This fixed panel closes a robot cleaner's top behind its hinged lid and keeps the lid's pins in their open saddles. Measured in mm from the floor midway between the drive wheels (x rearward, z up), it lies over a deck at z 74 in a recess of radius 160.6, starts 1 behind the lid's edge at x 103.5, ends flush at z 77, and clears a turret ring of radius 43.7 about x 103. The 5.6 mm pins lie at x 116, z 71.2; two screw heads rise to z 74.8 at (126, ±48); fixing floors 1.8 thick with their top at z 67.3, at the foot of wells 5.6 across and holed for 2.2 x 6.5 thread-forming screws from below, lie at (132, ±68), (108.5, ±75.2) and (108.5, ±107.6). At full opening, 15 N on the lid makes each arm (y ±82 to ±101) press upward with 180 N at x 104.5, z 72.85, where the deck is recessed to z 72.7. Indoors, 500,000 a year.

The panel is a visible cover and also the lid's stop, so the upward 180 N at each arm decides its shape. It is moulded in ABS, 2.85 mm thick, with its underside at z 74.15. That leaves 0.15 mm over the pins, which can turn but not rise.

Pads 6 mm wide and 1.3 mm deep run along the front edge over each arm and meet it at z 72.85. A screw boss stands at each end of each pad, so each of these screws takes a little over 90 N. Two more bosses hold the panel further back. All six are 5.2 mm across and blind, with 3.25 mm left above the pilot, so no screw shows on top.

Two 1 mm recesses clear the screw heads below. The hole round the turret has a radius of 44.3 mm, which leaves an even 0.6 mm gap. A small chamfer breaks the front top edge.

CAD program (build123d, mm):

```python
"""Rear deck. Shuts the lid's pins in; its front edge, screwed down on both sides of each arm, stops the open lid."""

from math import cos, radians, sin
from build123d import *

THIN = 1.8
DRAFT = 1
RIB_DRAFT = 0.6
PILOT_S = 1.75
BOSS_S = 5.2
LID_R = 160
DECK_Z = 74
LID_Z = 77
LID_T = 2
SEAM_X, SEAM, LID_UNDER_Z = 104, 1, DECK_Z + 0.15
TURRET = (103, 0)
OPENING_R = 44.3
HINGE_Y = 82
HINGE_W = 19
HINGE_END = HINGE_Y + HINGE_W
STOP_PAD = (6, 1.3)
TURRET_SCREWS = [(126, 48), (126, -48)]
DECK_SCREWS, DECK_SCREW_Z = [(x, s * y) for x, y in ((132, 68), (108.5, HINGE_Y - 6.8), (108.5, HINGE_END + 6.6)) for s in (1, -1)], 65.5
ADD = Mode.ADD
CUT = Mode.SUBTRACT
SIDE = Plane.XZ                                 # sketches in x and z, pulled toward the left


def polar(r, angle, about=(0, 0)):
    return about[0] + r * cos(radians(angle)), about[1] + r * sin(radians(angle))


def poly(points, r=0):
    """A polygon; a third number rounds that corner, r all the others."""
    face = Face(Wire.make_polygon([p[:2] for p in points]))
    for p in points:
        if radius := p[2] if len(p) > 2 else r:
            face = face.fillet_2d(radius, [face.vertices().sort_by_distance((*p[:2], 0))[0]])
    return face


def rect(x0, x1, y0, y1, r=0):
    (x0, x1), (y0, y1) = sorted((x0, x1)), sorted((y0, y1))
    return poly([(x0, y0), (x1, y0), (x1, y1), (x0, y1)], r)


def pad(at, length, width, angle=0, r=0):
    return rect(-length / 2, length / 2, -width / 2, width / 2, r).moved(Location(at, angle))


def disc(at, d):
    return Face(Wire.make_circle(d / 2, Plane((*at, 0))))


def discs(spots, d):
    return [disc(at, d) for at in spots]


def prisms(sketches, z0, z1, draft=DRAFT, on=Plane.XY):
    """Each sketch extruded from z0 to z1, narrowing by the draft (widening, if that is negative)."""
    way, out = (0, 0, 1 if z1 > z0 else -1), []
    for sketch in sketches if isinstance(sketches, list) else [sketches]:
        solid = extrude(sketch.moved(Pos(0, 0, z0)), abs(z1 - z0), way, mode=Mode.PRIVATE).solid()
        if draft:
            solid = solid.draft([f for f in solid.faces() if abs(f.normal_at().Z) < 0.5], Plane((0, 0, z0), z_dir=way), draft)
        out.append(solid.moved(on.location))
    return out


def pull(sketches, z0, z1, draft=DRAFT, mode=ADD, on=Plane.XY):
    add(prisms(sketches, z0, z1, draft, on), mode=mode)


def bore(spots, d, z0, z1, on=Plane.XY):
    pull(discs(spots, d), z0, z1, 0, CUT, on)


def pilots(spots, d, mouth, bottom, on=Plane.XY):
    """Deep holes narrow from their mouth, so that the core pin draws."""
    pull(discs(spots, d + 0.05), mouth, bottom, RIB_DRAFT, CUT, on)


def ring(profile, at=(0, 0)):
    """A profile in r and z, revolved about the upright through `at`."""
    return revolve(poly(profile).moved(SIDE.location), Axis.Z, mode=Mode.PRIVATE).solid().moved(Pos(*at))


def spin(profile, at=(0, 0), mode=ADD):
    add(ring(profile, at), mode=mode)


def across(sketches, y0, y1, draft=0):
    """Sketches in x and z, extruded from y0 to y1."""
    return prisms(sketches, -y0, -y1, draft, SIDE)


def stop_pads(more=0):
    x = SEAM_X + SEAM / 2
    return [rect(x - more, x + STOP_PAD[0] + more, s * (HINGE_Y - 6.8), s * (HINGE_END + 6.6)) for s in (1, -1)]


LID_EDGE = [(LID_R, LID_Z - LID_T), (LID_R, LID_Z - 0.4, 0.5), (LID_R - 6, LID_Z, 40), (0, LID_Z)]

under, edge = LID_UNDER_Z, SEAM_X + SEAM / 2
with BuildPart() as part:
    spin([(0, under), (LID_R, under), *LID_EDGE[1:]])
    pull([rect(-200, edge, -200, 200), disc(TURRET, 2 * OPENING_R)], 70, 80, 0, CUT)
    add(across(poly([(edge, LID_Z - 0.5), (edge + 1, LID_Z + 0.5), (edge, LID_Z + 0.5)]), -130, 130), mode=CUT)
    pull(stop_pads(), under, under - STOP_PAD[1], 0)
    pull(discs(DECK_SCREWS, BOSS_S), under, DECK_SCREW_Z + THIN)
    pilots(DECK_SCREWS, PILOT_S, DECK_SCREW_Z + THIN, under - 0.4)
    bore(TURRET_SCREWS, BOSS_S, under, under + 1)
    pull([pad(polar(156, a), 1.4, 20, a) for a in (-14, 14)], under, DECK_Z, 0)

result = part.part
```
